- Output hub of a small robot joint: it joins the reducer's flexible cup to the next link, inside the output bearing.
- Datum: the bearing's outer face; depths into the joint.
- Bearing: crossed roller, bore 40, width 8. The link's screws must clamp its inner ring.
- Link: bears on that ring, centred by a spigot 12.95 across and 1.8 long. Six M4 screws on a 32 circle, and a 3 mm dowel on the same circle midway between two of them.
- Reducer cup: seats at depth 12 in retaining compound, bore 13, six M4 on a 19 circle. Its wall, 43 across, begins at depth 12.8.
- Cable tube: 10 mm outside, bonded in the middle.
- Loads: 37 N m peak torque. 60 N m tilting in the forearm's roll joint: 36 from 5 kg held 740 mm out, about 24 from the arm's own weight.
- Greased inside, -20 to +60 °C.
- 120 a year.

Two bolt circles, a dowel and a cable tube share a 40 mm bore, so the threads sit close to edges. I choose 7075 for their strength and turn the hub in two chuckings.

The journal is 40.01 mm, a light press in the bearing. It stops 0.2 mm short of the bearing's face, so the link bears on the ring and not on the hub. Behind the ring stands a flange 44 mm across and 2.5 mm thick. The link's screws pull it against the ring, which is how the bearing gets clamped. Tilting adds at most 4 × 60 / (6 × 0.032) = 1250 N to one screw, well under the 4 kN to which an M4 of class 8.8 is tightened.

A 13 mm recess in front centres the link. A 12.95 mm spigot at the back, 2 mm high, centres the cup. The rear boss is 40 mm across and ends at depth 12, clear of the cup's wall. At 4 kN each and a friction of 0.15, the cup's screws alone hold 6 × 4000 × 0.15 × 0.0095 = 34 N m, short of the 37 N m peak. The retaining compound on the cup's seat must carry the other 3 N m, which loads it to less than 1 N/mm², so it can't be left out.

All twelve M4 threads go right through. The bore is 10.04 mm, which leaves a film for the tube's adhesive.

CAD program (build123d, mm):

```python
"""Wrist hub."""

import math
from dataclasses import dataclass, replace
from build123d import *

X = Vector(1, 0, 0)
Z = Vector(0, 0, 1)
CUT = Mode.SUBTRACT
LEAD_IN = 0.4  # chamfer at bores, spigots and shaft ends
TIGHT = 0.01  # interference of a press fit
SLIP = 0.05  # play of a pilot or a glued seat
BONDED = 0.04  # play of the bore in which the cable tube is set in retaining compound
WAVE_H = 1
CLAMP_GAP = 0.2  # left under a cap or cover, so that its screws load what it clamps


def polar(radius, degrees, centre=(0, 0)):
    return centre[0] + radius * math.cos(math.radians(degrees)), centre[1] + radius * math.sin(math.radians(degrees))


def circle_of(diameter, count, start=0):
    return [polar(diameter / 2, start + k * 360 / count) for k in range(count)]


def chain(corners):
    """A closed sketch. Each corner is one point, a chamfer's two or an arc's three; lines join them."""
    with BuildSketch() as sketch:
        with BuildLine():
            for corner, following in zip(corners, corners[1:] + corners[:1]):
                if len(corner) > 1:
                    (Line if len(corner) == 2 else ThreePointArc)(*corner)
                if (Vector(corner[-1]) - Vector(following[0])).length > 1e-6:
                    Line(corner[-1], following[0])
        make_face()
    return sketch.sketch


def outline(*points):
    """A polygon of (x, y), (x, y, radius) or (x, y, -chamfer)."""
    corners = []
    for before, point, after in zip(points[-1:] + points[:-1], points, points[1:] + points[:1]):
        p, size = Vector(point[:2]), point[2] if len(point) > 2 else 0
        a, b = (Vector(before[:2]) - p).normalized(), (Vector(after[:2]) - p).normalized()
        half = math.radians(a.get_angle(b)) / 2
        if size > 0:
            leg = size / math.tan(half)
            corners.append((p + a * leg, p + (a + b).normalized() * (size / math.sin(half) - size), p + b * leg))
        else:
            corners.append((p - a * size, p - b * size) if size else (p,))
    return chain(corners)


def facing(point, way):
    """A place whose Z points that way."""
    way = Vector(way).normalized()
    return Location(Plane(point, x_dir=Z.cross(way) if abs(way.Z) < 0.99 and abs(way.Y) < 0.99 else X, z_dir=way))


def turned(*profile, at=(Location(),), mode=Mode.ADD):
    """Revolves an outline of (radius, z) about the Z of each place."""
    solid = Solid.revolve((Plane.XZ * outline(*profile)).face(), 360, Axis.Z)
    add([place * solid for place in at], mode=mode)


def holes(diameter, depth, at, mouth=0):
    """Sunk along -Z of each place."""
    r = diameter / 2
    turned((0, 0), *([(r + mouth, 0), (r, -mouth)] if mouth else [(r, 0)]), (r, -depth), (0, -depth), at=at, mode=CUT)


def spots(points, way, level):
    """Places on a face that looks along an axis; the points are in the other two."""
    return [facing((level, a, b) if way.X else (a, level, b) if way.Y else (a, b, level), way) for a, b in points]


PITCH = {2: 0.4, 2.5: 0.45, 3: 0.5, 4: 0.7, 5: 0.8, 6: 1, 8: 1.25}
CLEARANCE = {2: 2.4, 2.5: 2.9, 3: 3.4, 4: 4.5, 5: 5.5, 6: 6.6, 8: 9}
CAP_HEAD = {2: 3.8, 2.5: 4.5, 3: 5.5, 4: 7, 5: 8.5, 6: 10, 8: 13}
CAP, SUNK, BUTTON = "Cap", "Countersunk", "Button"


@dataclass
class Screws:
    """A set of like screws, fitted with medium thread lock. The places lie where the thread begins, Z toward the head, which seats a grip above."""
    head: str
    size: float
    length: float
    grip: float
    places: list
    sink: float = 0  # how far the head's seat lies below the face

    @property
    def name(self):
        return f"{self.head} screw M{self.size}x{self.length}"

    def moved(self, frame):
        return replace(self, places=[frame * p for p in self.places])

    def seen_from(self, frame):
        return self.moved(frame.inverse())

    def clear(self):
        r, top = CLEARANCE[self.size] / 2, self.grip + self.sink
        if self.head == SUNK:
            wide = 1.12 * self.size + self.sink
            head = [(r, top - wide + r), (wide, top), (wide, top + 0.5), (0, top + 0.5)]
        else:
            wide = (CAP_HEAD[self.size] if self.head == CAP else 1.9 * self.size) / 2 + 0.3
            head = [(r, self.grip), *([(wide, self.grip), (wide, top)] if self.sink else []), (0, top)]
        turned((0, 0), (r, 0), *head, at=self.places, mode=CUT)

    def depth(self):
        return round(self.length - self.grip + 1.6 * PITCH[self.size], 1)

    def tap(self, through=0):
        r, core, depth = self.size / 2, (self.size - PITCH[self.size]) / 2, self.depth()
        drilled = round(depth + 1.7 * PITCH[self.size], 1)
        end = [(r, -through), (0, -through)] if through else [(r, -depth), (core, -depth), (core, -drilled), (0, -drilled)]
        turned((0, 0), (r, 0), *end, at=self.places, mode=CUT)

    def threads(self):
        """The tapped holes, for the entry of a bought unit."""
        return [{"male": False, "d": self.size, "pitch": PITCH[self.size], "from": tuple(p.position), "to": tuple((p * Pos(Z=-self.depth())).position)} for p in self.places]


ROTOR_FLAT = 0.7
RING_SKIRT = 1.8
TUBE_UNDER = 0.05  # a cable tube is ground so far under size, and is f7 once it is hard anodised
SEAT_FACE = RING_SKIRT + CLAMP_GAP  # the output bearing stands so far out of its housing


@dataclass
class Joint:
    """An arm joint's drive. Z runs from the output bearing's outer face into the housing."""
    bearing: tuple  # crossed roller: bore, outside, width
    seal: tuple  # shaft, outside, width
    ring: tuple  # clamp ring: outside, thickness, bolt circle, screw length, screws
    hub: float  # thickness
    link: tuple  # the next link's screws: size, circle, length, grip
    dowel: tuple  # clocks that link: diameter, length, angle; at 30 degrees it has a screw's place
    spline: tuple  # circular spline: outside, width, bolt circle, screw size, screw length, spigot
    cup: tuple  # flexspline: pitch diameter, length, boss, boss thickness, bolt circle, screw size, screw length
    motor: tuple  # outside, air gap diameter, rotor bore, stack, length over the windings
    brake: tuple  # outside, length, bolt circle, screw size, screw length
    shaft: tuple  # rotor bearing: bore, outside, width
    tube: tuple  # cable tube: bore, outside
    ratio: int
    flange: float = 2.5  # thickness of the hub's flange, against which the link's screws clamp the bearing

    def __post_init__(self):
        self.spline_z = self.hub + self.cup[1]
        self.housing_z = self.spline_z + self.spline[1]
        self.windings_z = self.housing_z + 7
        self.stack_z = self.windings_z + (self.motor[4] - self.motor[3]) / 2
        self.shield_z = self.windings_z + self.motor[4] + 2
        self.brake_z = self.shield_z + 4
        self.rear_z = self.brake_z - 1 - WAVE_H - self.shaft[2]  # the rotor's rear bearing floats on a wave washer; the front one is bonded in, and locates it
        self.encoder_z = self.brake_z + self.brake[1]
        self.end = self.encoder_z + 5
        self.pilot = self.tube[1] + 3
        self.journal = self.tube[1] - TUBE_UNDER
        self.flat = self.shaft[0], self.shaft[0] / 2 - ROTOR_FLAT
        self.lead_hole = (0, self.motor[0] / 2 - 3.6)
        small = self.spline[3] == 3
        face = 10 if small else SEAT_FACE
        self.ring_screws = Screws(BUTTON if small else SUNK, 3 if small else 4, self.ring[3], self.ring[1] + face, spots(circle_of(self.ring[2], self.ring[4], 30 * small), -Z, face))
        self.dowel_at = polar(self.link[1] / 2, self.dowel[2])
        self.link_screws = Screws(CAP, self.link[0], self.link[2], self.link[3] + CLAMP_GAP, spots([p for p in circle_of(self.link[1], 6, 30) if p != self.dowel_at], -Z, CLAMP_GAP))
        self.cup_screws = Screws(BUTTON if small else CAP, *self.cup[5:], self.cup[3], spots(circle_of(self.cup[4], 6), Z, self.hub))
        self.long_screws = Screws(CAP, *self.spline[3:5], self.brake_z - self.spline_z, spots(circle_of(self.spline[2], *((8, 22.5) if small else (12, 0))), Z, self.spline_z))
        self.brake_screws = Screws(CAP, *self.brake[3:], self.brake[1] + 2, spots(circle_of(self.brake[2], 3, 30), Z, self.brake_z), 3)


WRIST = Joint((40, 56, 8), (44, 51, 3), (72, 4, 66, 20, 6), 12, (4, 32, 20, 11), (3, 10, 0), (60, 5, 54, 3, 40, 48), (43, 8, 28, 2.5, 19, 4, 12), (48, 34, 24, 11, 17), (38, 10, 31, 2.5, 16), (15, 21, 4), (8, 10), 100)
j = WRIST

(bore, _, width), recess = j.bearing, (j.pilot + 3 * (j is not WRIST)) / 2
back, cup, boss = width + j.flange, j.cup[0] / 2 + 2, (j.link[1] + j.link[0]) / 2 + 2
rear = [(j.seal[0] / 2, back), (cup, back), (cup, j.hub)] if back > j.hub else [(j.seal[0] / 2, back), (boss, back), (boss, j.hub)]
with BuildPart() as hub:
    turned(((j.tube[1] + BONDED) / 2, 2), (recess, 2), (recess, CLAMP_GAP, -LEAD_IN), ((bore + TIGHT) / 2, CLAMP_GAP, -LEAD_IN), ((bore + TIGHT) / 2, width), (j.seal[0] / 2, width), *rear,
           (j.pilot / 2 - SLIP / 2, j.hub), (j.pilot / 2 - SLIP / 2, j.hub + 2, -0.3), ((j.tube[1] + BONDED) / 2, j.hub + 2, -0.3))
    j.link_screws.tap(j.hub - CLAMP_GAP)
    holes(j.dowel[0] - TIGHT, j.hub, spots([j.dowel_at], -Z, 0))
    j.cup_screws.tap(j.hub)

result = hub.part
```
